- Job: closes a two-part pneumatic piston over its ring magnet and seats its wear ring. Bore 63 mm.
- Datum: the piston's middle; this half's outer face is at +14.5 mm.
- The other half's hub, 45.8 mm in diameter, presses on this one at 4.1 mm with 20 kN. Its web stands at -4.1 mm.
- Magnet on that hub: 56 mm outside, 8 mm long.
- Wear ring: 60 mm inside, 62.9 outside, 8 mm wide; about 256 N sideways.
- Rod tail 14.97 mm, with a 15x2 O-ring where the halves meet; the hub has a 2 mm chamfer for it.
- Steel sleeve, 26 mm, pressing at 12 mm.
- U-cup 53 x 63 x 4.2; buffer 40 mm with a lip of 40.9 x 1.2.
- 12 bar, -20 to 80 °C; 20,000 a year.

The magnet must be covered and the wear ring supported at the same place, so one rim does both. It is 56.2 mm inside, clear of the magnet, and 60 mm outside, which leaves a wall of 1.9 mm under the whole width of the wear ring.

The rim is 8.1 mm long and ends 0.1 mm before the other half's web. The 20 kN therefore passes through the hub and never through this thin wall.

The body is 62 mm across, so the wear ring stands 0.45 mm proud of it and touches the bore first. A groove of 53 x 4.5 mm holds the U-cup. The 40 mm recess in the outer face has a 41 mm undercut, into which the buffer's lip snaps.

All of this is round, so the part is turned from 6061-T6 bar. A 2 mm chamfer on the inner face gives the O-ring its half of the vee.

The model, in build123d:

```python
"""Rear piston half. Its rim covers the magnet, and seats the wear ring over its whole width."""

from build123d import *

BORE, STROKE = 63, 300
LENGTH = 121 + STROKE  # between the mounting faces
EDGE = 0.3  # broken edges
CAP_L = 35.5
SPIGOT_L = 9
SPIGOT_END = CAP_L + SPIGOT_L
BUFFER_D = 40
BUFFER_H = 4
BUFFER_PROUD = 1.5
UNDERCUT_D, UNDERCUT_W = BUFFER_D + 1, 1.3
STOP_Z = SPIGOT_END + BUFFER_PROUD
PISTON_L = LENGTH - STROKE - 2 * STOP_Z
RECESS_Z = PISTON_L / 2 + BUFFER_PROUD - BUFFER_H  # floor for buffer and cushion sleeve
PISTON_D, PISTON_BORE = 62, 15
CUP_GROOVE_D = 53
CUP_GROOVE_W = 4.5
CUP_GROOVE_Z = 7
WEAR_SEAT_D = 60
WEAR_W = 8
MAGNET_D = 56
WEB_Z = WEAR_W / 2 + 0.1  # inner face of each half
RIM_ID = MAGNET_D + 0.2
RIM_L = 2 * WEB_Z - 0.1
RING_CHAMFER = 2


def turned(*outline):
    """An outline of (diameter, z) points, revolved about z."""
    with BuildPart() as part:
        with BuildSketch(Plane.XZ):
            Polygon(*[(d / 2, z) for d, z in outline], align=None)
        revolve(axis=Axis.Z)
    return part.part


def rod_of(d, z0, z1):
    return turned((0, z0), (d, z0), (d, z1), (0, z1))


def ring_of(inner, outer, z0, z1):
    return turned((inner, z0), (outer, z0), (outer, z1), (inner, z1))


def piston_half():
    """What both halves share: the groove for a piston seal, and the recess for buffer and cushion sleeve."""
    face = PISTON_L / 2
    with BuildPart() as half:
        add(turned((PISTON_BORE, WEB_Z), (PISTON_D, WEB_Z), (PISTON_D, face - EDGE), (PISTON_D - 2 * EDGE, face), (BUFFER_D + 2 * EDGE, face), (BUFFER_D, face - EDGE),
                   (BUFFER_D, RECESS_Z), (PISTON_BORE + 2 * EDGE, RECESS_Z), (PISTON_BORE, RECESS_Z - EDGE)))
        add([ring_of(CUP_GROOVE_D, BORE, CUP_GROOVE_Z, CUP_GROOVE_Z + CUP_GROOVE_W),
             rod_of(UNDERCUT_D, RECESS_Z, RECESS_Z + UNDERCUT_W)], mode=Mode.SUBTRACT)
    return half.part


def ring_chamfer(z):
    return turned((PISTON_BORE, z), (PISTON_BORE + 2 * RING_CHAMFER, z), (PISTON_BORE, z + RING_CHAMFER))


with BuildPart() as half:
    add([piston_half(), ring_of(RIM_ID, WEAR_SEAT_D, WEB_Z - RIM_L, WEB_Z)])
    add(ring_chamfer(WEB_Z), mode=Mode.SUBTRACT)

result = half.part
```
